This is the body of an optical encoder: it holds light source, bearings and circuit board in line with a turning glass disc. Datum: its front plane, z to the rear, y up.
- Bearings: two of 15 x 24 x 5 with a 1 mm spacer, from z = 0 to 11. A wave washer between their outer rings preloads them against each other with 25 N; the rear outer ring is glued in, the front one slides.
- Spring mount in front: two M3 on a 43 circle at 115° and 295°, at z = 0. Between them it flexes by 0.2 mm.
- The mount's outer screws, on a 69 circle at 25° and 205°, are tightened from the rear past this part.
- Disc: 50 across, z = 15 to 16. Its hub turns in the bearings; behind them it is 17.8 across up to z = 13.5, then 24 up to the disc.
- Light source: 4.9 x 6, at (0, -21), base at z = 5; its strip leaves downward.
- Board: 70 across, at z = 18.5, M3 screws on a 61 circle at 0°, 130° and 230°, 2 mm dowels at 55° and 300°. The detector's gap to the disc is 0.15.
- Room: 78 across; 100 °C.
- 12,000 a year.

With 0.15 mm between disc and detector, bearing seat and board posts must share one part and one datum. I cast it in A380 with all its posts, then turn the seat and front pads and machine the posts to 18.5.

The hub is 29.6 across. A lip of 21.5 bore stops the rear bearing at z = 11 and backs the washer's 25 N while the glue cures; after that the preload closes through the disc's hub and leaves the lip unloaded. In front, only the hub's nose and two pads reach z = 0. The plate around them starts at z = 1 or further back, so the spring mount can flex by its 0.2 mm without touching.

Two notches in the rim, 15 wide, let a key reach the mount's screws. A shroud from radius 26 at its root, drafted 3 degrees, rings the disc with about 1.6 mm of air and keeps fingers and dirt off the glass; a 12 mm gap at the bottom lets the strip out. A small boss holds the light source in a 5 mm hole.

The model, in build123d:

```python
"""Encoder base."""

import math
from functools import cache
from build123d import *

BASE_AT = -114  # the encoder's front face; this and BOARD_AT are stations along the motor's shaft, negative to the rear, while the model has the front face at z = 0
BOARD_AT = -132.5
BOSS_DRAFT = 2
CORE_DRAFT = 3
POCKET_DRAFT = 4
STEP_LEAN = 0.2  # draft of a short step, in mm
CAST_FILLET = 0.7
STOCK = 0.5
LEAD_IN, EDGE = 0.5, 0.3
BLEND = 2.5  # corners of the rim's notches
PITCH = {3: 0.5, 4: 0.7, 5: 0.8, 8: 1.25}
TAP_DRILL = {3: 2.5, 4: 3.3, 5: 4.2, 8: 6.8}
DRILL_POINT = 140
BOND = 0.05
ENCODER_BEARING, ENCODER_SEAT_FIT = (15, 24, 5), 0.02  # 6802, a slip fit inside and outside
BEARING_SPACER = (15.05, 17.8, 1)  # bore, outside, thickness
BEARINGS_LENGTH = 2 * ENCODER_BEARING[2] + BEARING_SPACER[2]
BASE_D, BASE_RELIEF, BASE_PLATE, BASE_BAND_D = 72, 1, 4, 56  # the plate lies between the two heights; the gate is faced off outside the band
BASE_HUB_D, BASE_LIP_D, BASE_LIP, BASE_PAD_D = 29.6, 21.5, 1.5, 7.6
POST_H = BASE_AT - BOARD_AT
SHROUD_R, SHROUD_H, SHROUD_GAP = (26, 29.4), POST_H - 0.8, 12
POST_PCD, POST_ANGLES, POST_D, POST_THREAD = 61, (0, 130, 230), 7.2, 5.5  # unevenly spaced, so that the board fits one way only
BOARD_DOWEL_ANGLES = (55, 300)
BOARD_DOWEL = (2, 6)
BOARD_DOWEL_DEPTH = 4.5
DOWEL_POST_D = 6
FLEXURE_PCD = 43
FOOT_ANGLE = 25
FOOT_NOTCH = (30.7, 15)
TRACK_R = 21
EMITTER_D, EMITTER_H, EMITTER_BOSS_D, EMITTER_BOSS_H, EMITTER_SEAT = 4.9, 6, 8.6, 7, 5
ON_AXIS = (Align.CENTER, Align.CENTER, Align.MIN)


def polar(radius, angle):
    return radius * math.cos(math.radians(angle)), radius * math.sin(math.radians(angle))


def circle_of(pcd, count, start=0):
    return [polar(pcd / 2, start + k * 360 / count) for k in range(count)]


def point_of(d):
    return d / 2 / math.tan(math.radians(DRILL_POINT / 2))


def drill_depth(size, thread):
    return thread + 2 * PITCH[size]


PAD_HOLES = circle_of(FLEXURE_PCD, 2, FOOT_ANGLE + 90)
POSTS = [polar(POST_PCD / 2, angle) for angle in POST_ANGLES]
BOARD_DOWELS = [polar(POST_PCD / 2, angle) for angle in BOARD_DOWEL_ANGLES]


def half_section(points, rounds=()):
    """A section through the axis from (radius, z) points; rounds are (radius, z, fillet)."""
    with BuildSketch(Plane.XZ) as section:
        with BuildLine():
            Polyline(*points, close=True)
        make_face()
        for r, z, radius in rounds:
            fillet(section.vertices().sort_by_distance((r, z, 0))[0], radius)
    return section.sketch


@cache
def drilled(d, depth, thread_d=0, thread=0):
    """A blind hole down from z = 0 that ends in the drill's point, with its thread if it has one."""
    mouth = [(thread_d / 2, 0), (thread_d / 2, -thread), (d / 2, -thread)] if thread else [(d / 2, 0)]
    with BuildPart() as hole:
        revolve(half_section([(0, 0), *mouth, (d / 2, -depth), (0, -depth - point_of(d))]), Axis.Z)
    return hole.part


def tapped(size, thread):
    return drilled(TAP_DRILL[size], drill_depth(size, thread), size, thread)


def edges_at(builder, z):
    """The edges that lie flat at a height."""
    return builder.edges().filter_by(lambda edge: all(abs((edge @ t).Z - z) < 0.001 for t in (0, 0.5, 1)))


EMITTER_AT = (0, -TRACK_R)
ENCODER_SEAT_R = (ENCODER_BEARING[1] + ENCODER_SEAT_FIT) / 2
BASE_HUB_END = BEARINGS_LENGTH + BASE_LIP
BASE_BORE_PROFILE = [(ENCODER_SEAT_R + EDGE, 0), (ENCODER_SEAT_R, EDGE), (ENCODER_SEAT_R, BEARINGS_LENGTH), (BASE_LIP_D / 2, BEARINGS_LENGTH), (BASE_LIP_D / 2, BASE_HUB_END + 1)]
BASE_BAND = BASE_RELIEF + STOCK


def foot_notches():
    with BuildSketch() as notches:
        with PolarLocations(FOOT_NOTCH[0], 2, FOOT_ANGLE):
            RectangleRounded(FOOT_NOTCH[1], FOOT_NOTCH[1], BLEND, align=(Align.MIN, Align.CENTER))
    return notches.sketch


@cache
def encoder_base_casting():
    with BuildPart() as casting:
        with BuildSketch(Plane.XY.offset(BASE_RELIEF)):
            Circle(BASE_D / 2)
        extrude(amount=BASE_PLATE - BASE_RELIEF, taper=CORE_DRAFT)
        # the shroud round the disc, open where the emitter's strip leaves
        with BuildSketch(Plane.XY.offset(BASE_PLATE)):
            Circle(SHROUD_R[1])
            Circle(SHROUD_R[0], mode=Mode.SUBTRACT)
            Rectangle(SHROUD_GAP, BASE_D, align=(Align.CENTER, Align.MAX), mode=Mode.SUBTRACT)
        extrude(amount=SHROUD_H - BASE_PLATE, taper=CORE_DRAFT)
        with BuildSketch(Plane.XY.offset(BASE_PLATE)):
            with Locations(*POSTS):
                Circle(POST_D / 2)
            with Locations(*BOARD_DOWELS):
                Circle(DOWEL_POST_D / 2)
        extrude(amount=POST_H + STOCK - BASE_PLATE, taper=BOSS_DRAFT)
        with BuildSketch(Plane.XY.offset(BASE_PLATE)):
            with Locations(EMITTER_AT):
                Circle(EMITTER_BOSS_D / 2)
        extrude(amount=EMITTER_BOSS_H - BASE_PLATE, taper=POCKET_DRAFT)
        with BuildSketch(Plane.XY.offset(BASE_PLATE)):
            Circle(BASE_HUB_D / 2)
        extrude(amount=BASE_HUB_END - BASE_PLATE, taper=BOSS_DRAFT)
        fillet(edges_at(casting, BASE_PLATE).sort_by(SortBy.LENGTH)[:-1], CAST_FILLET)
        # in front, the hub's nose and two pads for the flexure, which bends freely between them
        with BuildSketch(Plane.XY.offset(BASE_RELIEF)):
            Circle(BASE_HUB_D / 2)
            with Locations(*PAD_HOLES):
                Circle(BASE_PAD_D / 2)
        extrude(amount=-BASE_RELIEF - STOCK, taper=POCKET_DRAFT)
        with BuildSketch(Plane.XY.offset(BASE_PLATE)):
            add(foot_notches())
        extrude(amount=BASE_RELIEF - BASE_PLATE, taper=CORE_DRAFT, mode=Mode.SUBTRACT)
        bore, hole = ENCODER_BEARING[1] / 2 - STOCK, BASE_LIP_D / 2 - STOCK
        corner = (bore - STEP_LEAN, BEARINGS_LENGTH - STOCK)
        revolve(half_section([(0, -STOCK), (bore + STEP_LEAN, -STOCK), corner, (hole, corner[1]), (hole - STEP_LEAN, BASE_HUB_END), (0, BASE_HUB_END)], [(*corner, CAST_FILLET)]), Axis.Z, mode=Mode.SUBTRACT)
    return casting.part


band = [(BASE_D, BASE_BAND), (BASE_BAND_D / 2, BASE_BAND), (BASE_BAND_D / 2 - BASE_BAND, 0)]
with BuildPart() as base:
    add(encoder_base_casting())
    revolve(half_section([*BASE_BORE_PROFILE, (BASE_LIP_D / 2, POST_H), (BASE_D, POST_H), *band]), Axis.Z, mode=Mode.INTERSECT)
    with Locations(*PAD_HOLES):
        Hole(3 / 2)
    with Locations(*[(x, y, POST_H) for x, y in POSTS]):
        add(tapped(3, POST_THREAD), mode=Mode.SUBTRACT)
    with Locations(*[(x, y, POST_H) for x, y in BOARD_DOWELS]):
        add(drilled(BOARD_DOWEL[0], BOARD_DOWEL_DEPTH + LEAD_IN), mode=Mode.SUBTRACT)
    with Locations((*EMITTER_AT, EMITTER_SEAT)):
        Cylinder((EMITTER_D + 2 * BOND) / 2, EMITTER_H, align=ON_AXIS, mode=Mode.SUBTRACT)

result = base.part
```
